A welding torch's hose, 35 mm thick with a rubber cover, runs along a robot's upper arm. At one place it must be held close to the arm but slide lengthwise as the joints move. The lower half of that guide exists. Design the upper half, which is removed to lay the hose in.

Datum: the hose's axis, in the parting plane.

- The lower half is a block 26 mm long along the hose and 58 mm wide, with half of a 38 mm bore. Its mouths widen to 42 mm at both ends.
- It has M4 threads 23.5 mm either side of the axis, halfway along, 11.5 mm deep.
- The halves close face to face.

If the hose snags, it can pull away from the arm with 200 N. Spatter and dust are about. One per robot, 400 a year.

At 400 a year a mould or casting doesn't pay, so the cap is milled from 6061-T6 and anodised black, which gives the rubber a hard surface to slide on.

It continues the lower half: 58 mm wide, 26 long, with half of the 38 mm bore. That leaves the hose 1.5 mm of play all round. Both mouths open by 2 mm at 45°, so the hose meets no sharp edge when it leaves at an angle.

The cap is 28 mm high, which puts 9 mm of metal over the hose. As a beam between the screws, 47 mm apart, it sees about 7 MPa at 200 N. The two M4 screws stand in 7.5 mm counterbores that leave 10 mm under the heads, so 20 mm screws reach 10 mm into the threads. The heads are sunk, and nothing on top can catch the hose's loop.

The part in CadQuery (millimetres):

```python
"""Hose guide cap."""

import cadquery as cq

HOSE_D = 35
HOLDER = dict(w=26, r=28, ear_t=10, screw_x=23.5)
HOSE_GUIDE = dict(bore=HOSE_D + 3, gap=0, flare=2)
CLEAR = {2: 2.4, 2.5: 2.9, 3: 3.4, 4: 4.5, 5: 5.5, 6: 6.6, 8: 9}
SINK = {2: 4.2, 2.5: 5, 3: 6, 4: 7.5, 5: 9.5, 6: 11, 8: 14}

eye = HOSE_GUIDE
r, w, flare = eye["bore"] / 2, HOLDER["w"], eye["flare"]

bore = (
    cq.Workplane("XZ")
    .polyline([(0, 0), (r + flare, 0), (r, flare), (r, w - flare), (r + flare, w), (0, w)])
    .close()
    .revolve(360, (0, 0), (0, 1))
)

result = (
    cq.Workplane("XY", origin=(0, eye["gap"], 0))
    .box(2 * (HOLDER["r"] + 1), HOLDER["r"] - eye["gap"], w, centered=(True, False, False))
    .edges("|Z and >Y")
    .fillet(1.5)
    .cut(bore)
    .faces(">Y")
    .workplane(origin=(0, HOLDER["r"], w / 2))
    .pushPoints([(side * HOLDER["screw_x"], 0) for side in (-1, 1)])
    .cboreHole(CLEAR[4], SINK[4], HOLDER["r"] - HOLDER["ear_t"])
)
```
